Gloved fingers turn this piece to open, throttle or shut a 1.6 mm sample passage under 80 kPa of vacuum, and it must stay where it is left. Distances run from the flow's axis toward the user. The PP housing's bore is 4.00 mm at the axis and tapers 1:25, widening toward the user, from -6.5 mm, where the housing ends, to 2 mm; then it clears 4.4 mm out to the front face at 8 mm. In that face are two opposite 150 degree pockets, 2.05 mm deep and 12.9 mm across outside. Seen by the user, each runs anticlockwise from 60 degrees before the flow's line to 90 degrees past it. The turn must stop at 90 degrees and show its state. The bore's taper pushes the piece out with about 6 N. Valves sit 20 mm apart, solvents pass through, and 12,000 are made yearly.

Friction in a tight cone can both seal and hold a setting. The cone is 0.08 mm oversize for 2 mm each side of the flow, and is fitted with a film of silicone oil. With 0.075 mm bands on cone and seat, the fit stays between 0.005 and 0.155 mm tight. HDPE slides well on PP and moulds to size.

Behind the cone the tail runs free. A slit parts it into two prongs, whose catches spring out 0.3 mm behind the housing and resist the 6 N thrust. Passing the bore strains them by about 3%, which HDPE bears.

The knob is 12.4 mm across, leaving 7.6 mm between neighbours for fingers, and is hollow with 1.3 mm walls to avoid sinks. Two 60 degree lugs turn 90 degrees in the 150 degree pockets. Two raised ticks lie along the 1.6 mm cross hole and show the flow.

The part in CadQuery (millimetres):

```python
"""Stopcock plug. Along z, handle up; the cross hole, the slit and the two ticks lie along x."""

import cadquery as cq

EDGE = 0.5
TOOL_DRAFT = 0.22  # a side, over the handle's length
COCK_BORE = 1.6
BARREL_BACK = 6.5
DISC_TO = 8
PLUG_D, PLUG_TAPER, PLUG_TIGHT, BAND = 4, 0.04, 0.08, 2  # the cone seals over BAND to each side of the flow
TAIL_PLAY = 0.05
ROOT_D = 4.55
CATCH, CATCH_L, CATCH_W, SLIT = 0.35, 2.2, 2.2, 1.4  # two prongs snap out behind the barrel and hold the cone home
HANDLE_D, HANDLE_L, HANDLE_WALL = 12.4, 12, 1.3
RIM_W, RIM_H, TICK_L, TICK_W = 1, 0.5, 2.4, 0.9
LUG_ARC = 60
LUG_H = 1.8
LUG_PLAY = 0.25
LUG_STARTS = (LUG_ARC / 2, LUG_ARC / 2 + 180)


def revolved(profile, arc=360):
    """A body of revolution about z from a list of (radius, z)."""
    return cq.Workplane("XZ").polyline(profile).close().revolve(arc, (0, 0, 0), (0, 1, 0))


def ring(bore, outside, low, high, arc=360):
    return revolved([(bore / 2, low), (outside / 2, low), (outside / 2, high), (bore / 2, high)], arc)


def cone(low_r, high_r, low, high):
    return revolved([(0, low), (low_r, low), (high_r, high), (0, high)])


def seat(z, tight=0):
    """A point of the stopcock's cone, z from the flow toward the handle."""
    return (PLUG_D + tight + PLUG_TAPER * z) / 2, z


skirt, face, end, fork = DISC_TO + LUG_PLAY, DISC_TO + HANDLE_L, -BARREL_BACK - CATCH_L, -BAND - EDGE
ceiling, tail = face - RIM_H - HANDLE_WALL, seat(-BARREL_BACK, -TAIL_PLAY)[0]
outside, inside, dish = HANDLE_D / 2, HANDLE_D / 2 - HANDLE_WALL, HANDLE_D / 2 - TOOL_DRAFT - RIM_W

catches = revolved(
    [(0, end), (tail - CATCH, end), (tail + CATCH, -BARREL_BACK - EDGE), (tail + CATCH, -BARREL_BACK), (0, -BARREL_BACK)]
).intersect(cq.Workplane("XY").box(CATCH_W, HANDLE_D, -2 * end))

# handle, hollow from behind
handle = cone(outside, outside - TOOL_DRAFT, skirt, face).cut(cone(inside, inside - TOOL_DRAFT, skirt, ceiling))

# tail, cone and shank
stem = revolved([(0, end), (tail - CATCH, end), (tail, -BARREL_BACK), seat(fork, -TAIL_PLAY), seat(-BAND, PLUG_TIGHT), seat(BAND, PLUG_TIGHT),
                 (ROOT_D / 2, ceiling), (0, ceiling)])

plug = handle.union(stem).union(catches)
plug = plug.edges().filter(lambda e: abs(e.Center().z - ceiling) < 1e-3).fillet(EDGE)

# parts the tail into two prongs
slit = (
    cq.Workplane("YZ", origin=(0, 0, (end + fork) / 2))
    .placeSketch(cq.Sketch().trapezoid(SLIT, fork - end, 89))
    .extrude(PLUG_D, both=True)
)
plug = plug.cut(slit)

# leaves the rim and the ticks standing
top = cq.Workplane("XY", origin=(0, 0, face))
ticks = top.pushPoints([(dish, 0), (-dish, 0)]).rect(2 * TICK_L, TICK_W).extrude(-RIM_H)
plug = plug.cut(top.circle(dish).extrude(-RIM_H).cut(ticks))

for start in LUG_STARTS:
    lug = ring(2 * inside, HANDLE_D, DISC_TO - LUG_H, skirt, LUG_ARC)
    plug = plug.union(lug.rotate((0, 0, 0), (0, 0, 1), start))

plug = plug.cut(cq.Workplane("YZ").circle(COCK_BORE / 2).extrude(HANDLE_D / 2, both=True))

result = plug
```
